Job: the second reduction of a small servo, 5:1, carrying 0.11 N m at stall and turning at up to 533 rpm, at 50 °C at worst.

Take the underside of the large wheel as zero. The gear turns on a fixed 1.5 mm steel pin, which rises from a 3.5 mm post whose top, at 4.15, is the running face. Around the post's foot a fixed hood fills 3.15 mm radius up to 1.45. A fixed face at 10.55 leaves 0.15 of rise.

Both mates share one axis, 9.3 mm away. A 9-tooth pinion, module 0.35, 20°, 4.05 mm over the tips, drives this gear from −0.35 to 1.95. This gear drives a 36-tooth wheel at 4:1, module 0.4, 15.46 mm over the tips, from 6.7 to 10.2. Between them, from 1.95 to 6.7, another gear on that axis leaves 4.9 mm radius.

Make 20,000 a year.

The hood stands where a hub would normally be, so the gear becomes a bell: a wheel at the bottom, a cone over the hood and a pinion on top. The cone's inside is 3.55 mm in radius at the mouth, 0.4 mm clear of the hood. Outside it shrinks from 4.6 to 2.45 mm in radius, so it passes the gear next to it.

The 5:1 stage gives 45 teeth, 15.8 mm over the tips, on a 1.6 mm face. The 4:1 stage gives a 9-tooth pinion, 4.73 mm across. At stall it pushes with 0.11 N m / 1.69 mm = 65 N, which is why the gear is moulded in PA6-GF30. The pinion is shifted outward, and 0.7 mm of plastic remains between its roots and the bore.

The 1.53 mm bore is 6.25 mm long and starts at the post's top, which steadies the bell. Three gates sit in dimples under the bell's wall. All teeth form in one mould half, the bell's core in the other.

The part in build123d (millimetres):

```python
"""Second gear. Second wheel on a conical bell that clears the hood, with the third stage's pinion"""

from math import acos, cos, pi, radians, tan
from build123d import *

DECK_TOP = 16.2
PLAY = 0.1
LEAD_IN = 0.3
CENTRES = (8.6, 9.3, 9.3, 11.2)  # stage by stage from the motor to the output
PRESSURE_ANGLE = 20
MODULE = (0.3, 0.35, 0.4, 0.55)
PINION_TEETH = (8, 9, 9, 13)
WHEEL_TEETH = (50, 45, 36, 26)
FACE = (1, 1.6, 3.5, 4.4)
PINION_SHIFT = (0.5, 0.25, 0.52, 0.5)
WHEEL_SHIFT = (-0.82, -0.65, 0.31, 0.49)
PINION_D = (3.23, 4.05, 4.73, 8.8)  # over the tips
WHEEL_D = (15.07, 15.8, 15.46, 15.8)
TIP_CLEARANCE = (0.25, 0.25, 0.2, 0.2)  # modules
PINION_ROUND, WHEEL_ROUND = 0.3, (0.63, 0.63, 0.4, 0.37)  # height of the round roots, in modules; the wheels' blend into their flanks
BACKLASH = (0.04, 0.04, 0.04, 0.055)  # half of it on each gear; with the play on the pins, 1 degree at the output once the nylon has swollen in room air
MESH_SIDE = (0, 180, 0, 0)  # where each wheel meets its pinion, in degrees from +x
GAP, END_PLAY = 0.3, 0.15
FACE_GAP = END_PLAY + 0.2
GEAR1_Z = DECK_TOP + GAP
GEAR2_Z = GEAR1_Z + FACE[0] + FACE_GAP
GEAR3_Z = GEAR2_Z + FACE[1] + FACE_GAP
WHEEL3_Z = GEAR3_Z + FACE[3] + FACE_GAP
TRAIN_TOP = WHEEL3_Z + FACE[2] + FACE_GAP
HOOD_ROOF = 19.3
POST_R = 1.75
POST_TOP = 22
BELL_R = 3.55
BELL_WALL = 1.05
BELL_HUB_R = 2.45
GATE_RING, GATE_DIMPLE = (2.8, 4.6, 2.6), (0.7, 0.15)  # gears one to three each have three gates, sunk in dimples of this radius and depth
PIN_BORE = 1.53
PIN_LEAD_IN = 0.15


def turned(profile, *places, mode=Mode.ADD):
    """Revolves (radius, z) points about an upright axis at each place; the profile is closed along the axis."""
    with BuildPart() as body:
        with BuildSketch(Plane.XZ):
            Polygon((0, profile[0][1]), *profile, (0, profile[-1][1]), align=None)
        revolve(axis=Axis.Z)
    add([Pos(*at) * body.part for at in places or [(0, 0)]], mode=mode)


def led_in(radius, z0, z1, lead=LEAD_IN):
    """Profile of a straight seat with a chamfer at its mouth, z0."""
    return [(radius + lead, z0), (radius, z0 + (lead if z1 > z0 else -lead)), (radius, z1)]


def toothed(z, stage, teeth, shift, tip_d, mate_d, root_round, turn, relief=0):
    """An involute gear's outline at height z, with a tooth at turn degrees from +x; its round roots clear its mate's tips."""
    module, alpha, pitch = MODULE[stage], radians(PRESSURE_ANGLE), 360 / teeth
    base, tip = module * teeth / 2 * cos(alpha), tip_d / 2
    root = CENTRES[stage] - mate_d / 2 - TIP_CLEARANCE[stage] * module
    foot = root + root_round * module
    start = max(base, foot)
    involute = lambda angle: tan(angle) - angle
    at_base = (pi / 2 + 2 * shift * tan(alpha) - BACKLASH[stage] / 2 / module) / teeth + involute(alpha)
    eased = lambda r: relief * (r - start) / (tip - start) / r
    half = lambda r: (at_base - involute(acos(min(base / r, 1))) - eased(r)) * 180 / pi
    point = lambda r, angle: Vector(r, 0).rotate(Axis.Z, angle)
    radii = [start + (tip - start) * (k / 4) ** 1.5 for k in range(5)]
    with BuildLine() as tooth:
        for side in (-1, 1):
            Spline([point(r, side * half(r)) for r in radii])
            if start > foot:
                Line(point(foot, side * half(start)), point(start, side * half(start)))
        ThreePointArc(point(tip, -half(tip)), point(tip, 0), point(tip, half(tip)))
        ThreePointArc(point(foot, half(start)), point(root, pitch / 2), point(foot, pitch - half(start)))
    with BuildSketch(Plane.XY.offset(z)) as gear:
        make_face([edge.rotate(Axis.Z, turn + k * pitch) for k in range(teeth) for edge in tooth.edges()])
    return gear.sketch


def wheel(stage, z, relief=0):
    return toothed(z, stage, WHEEL_TEETH[stage], WHEEL_SHIFT[stage], WHEEL_D[stage], PINION_D[stage], WHEEL_ROUND[stage], MESH_SIDE[stage], relief)


def pinion(stage, z):
    return toothed(z, stage, PINION_TEETH[stage], PINION_SHIFT[stage], PINION_D[stage], WHEEL_D[stage], PINION_ROUND, MESH_SIDE[stage] + 180 + 180 / PINION_TEETH[stage])


def gate_places(ring):
    return [(place.position.X, place.position.Y) for place in PolarLocations(ring, 3)]


def dimples(ring, z, way):
    """Sinks a gear's gates up (1) or down (-1) into its face at z, so that their stubs touch nothing."""
    radius, depth = GATE_DIMPLE
    turned([(radius, z), (radius - depth, z + way * depth)], *gate_places(ring), mode=Mode.SUBTRACT)


room_top, hub_top, height = POST_TOP - GEAR2_Z, WHEEL3_Z - FACE_GAP - GEAR2_Z, TRAIN_TOP - END_PLAY - GEAR2_Z
over_hood = HOOD_ROOF + GAP - GEAR2_Z
with BuildPart() as gear:
    extrude(wheel(1, 0), FACE[1])
    turned([(BELL_R + BELL_WALL, FACE[1]), (BELL_HUB_R, hub_top)])
    extrude(pinion(2, hub_top), height - hub_top)
    turned([(BELL_R, 0), (BELL_R - PLAY, over_hood), (POST_R + GAP, room_top), *led_in(PIN_BORE / 2, room_top, height, PIN_LEAD_IN)], mode=Mode.SUBTRACT)
    dimples(GATE_RING[1], 0, 1)

result = gear.part
```
